We need 120 bearings a year for the hand-turned shaft that tilts a rotary table. The bearing passes through a fixed iron cheek, 50 mm thick, with a 36 mm hole. Around the hole, the cheek's outer face has three M6 threads, 16 mm deep and evenly spaced, 24.5 mm from the shaft's axis, one of them straight below it. Distances below run outward from the cheek's inner face.

The shaft's journal is hardened steel, 15.96 mm. Its worm is centred at −55, followed by a 20.5 mm shoulder that ends at −35.1. On the outside, a 28 mm collar on the shaft starts at 84. Shoulder and collar should each have 0.1 mm of play against the bearing.

Between −27 and −31 it should nearly fill a 30.5 mm hole in a gear cover.

The worm loads the shaft with about 0.8 kN sideways and 1.6 kN endways, either way. On the cheek's outer face, keep within 37 mm of the shaft's axis, as a scale sits beside it. Expect coolant; oil comes from a can.

The worm overhangs its support, so the bearing should reach as close to it as it can. A 30 mm snout runs through the cover to −35 mm, which leaves the worm's middle 20 mm out. Ending at the cheek's inner face would make that 55 mm.

I turn it from continuously cast GJL-300 bar. Oiled iron suits a hard shaft at hand speed, so the reamed 16 mm bore is the bearing and needs no bush.

- **Snout:** leaves 0.25 mm all round in the cover's hole, which keeps chips out.
- **Seat:** 35.96 mm, to slide into the cheek's hole.
- **Flange:** 62 mm across and 12 mm thick, held by three M6 screws. Its 31 mm radius stays clear of the scale.
- **Nose:** 28 mm like the collar, ending at 83.9 mm. Snout and nose faces take the end thrust.
- **Oil:** a small ball oiler on top of the flange feeds the bore through a 3 mm hole.

The part in CadQuery (millimetres):

```python
"""Tilt bearing."""

import cadquery as cq

PLAY = 0.04
SIDE_GAP = 0.1
EDGE = 0.5

WORM_LENGTH = 32
TILT_Y = 180
SMALL_OILER = (6, 7)
CHEEK_Y = 235
FAR_T = 50
INPUT_D = 16
SET_COLLAR_Y = 319
SNOUT_D, SNOUT_Y = 30, TILT_Y + WORM_LENGTH / 2 + 4  # the bearing reaches into the cover, up to the worm
CARTRIDGE_D, CARTRIDGE_FLANGE, CARTRIDGE_SCREW_R, CARTRIDGE_L = 36, (62, 12), 24.5, SET_COLLAR_Y - CHEEK_Y - SIDE_GAP
FLANGE_TOP = FAR_T + CARTRIDGE_FLANGE[1]

snout = cq.Workplane("XY").circle(SNOUT_D / 2).extrude(SNOUT_Y - CHEEK_Y)
cartridge = (
    cq.Workplane("XY")
    .circle((CARTRIDGE_D - PLAY) / 2)
    .extrude(FAR_T)
    .faces("<Z").edges().chamfer(EDGE)
)
flange = (
    cq.Workplane("XY", origin=(0, 0, FAR_T))
    .circle(CARTRIDGE_FLANGE[0] / 2)
    .extrude(CARTRIDGE_FLANGE[1])
    .edges("%CIRCLE").chamfer(EDGE)
)
collar = cq.Workplane("XY", origin=(0, 0, FLANGE_TOP)).circle(28 / 2).extrude(CARTRIDGE_L - FLANGE_TOP)

# Bore, with both ends chamfered inside and out
bore = (
    cq.Workplane("XY", origin=(0, 0, SNOUT_Y - CHEEK_Y))
    .circle(INPUT_D / 2)
    .extrude(CARTRIDGE_L - (SNOUT_Y - CHEEK_Y))
)
bearing = (
    snout.union(cartridge).union(flange).union(collar)
    .cut(bore)
    .faces("<Z or >Z").edges().chamfer(EDGE)
)

# Screws
screws = (
    cq.Workplane("XY", origin=(0, 0, FLANGE_TOP))
    .polarArray(CARTRIDGE_SCREW_R, 30, 360, 3)
    .circle(6.6 / 2)
    .extrude(-CARTRIDGE_FLANGE[1])
)

# The seat of a small ball oiler, and its way to the tilt shaft
oil_mouth = cq.Workplane("XZ", origin=(0, CARTRIDGE_FLANGE[0] / 2, FAR_T + CARTRIDGE_FLANGE[1] / 2))
oiler = oil_mouth.circle(SMALL_OILER[0] / 2).extrude(SMALL_OILER[1] + 2)
oil_way = oil_mouth.circle(3 / 2).extrude(24)

result = bearing.cut(screws).cut(oiler).cut(oil_way)
```
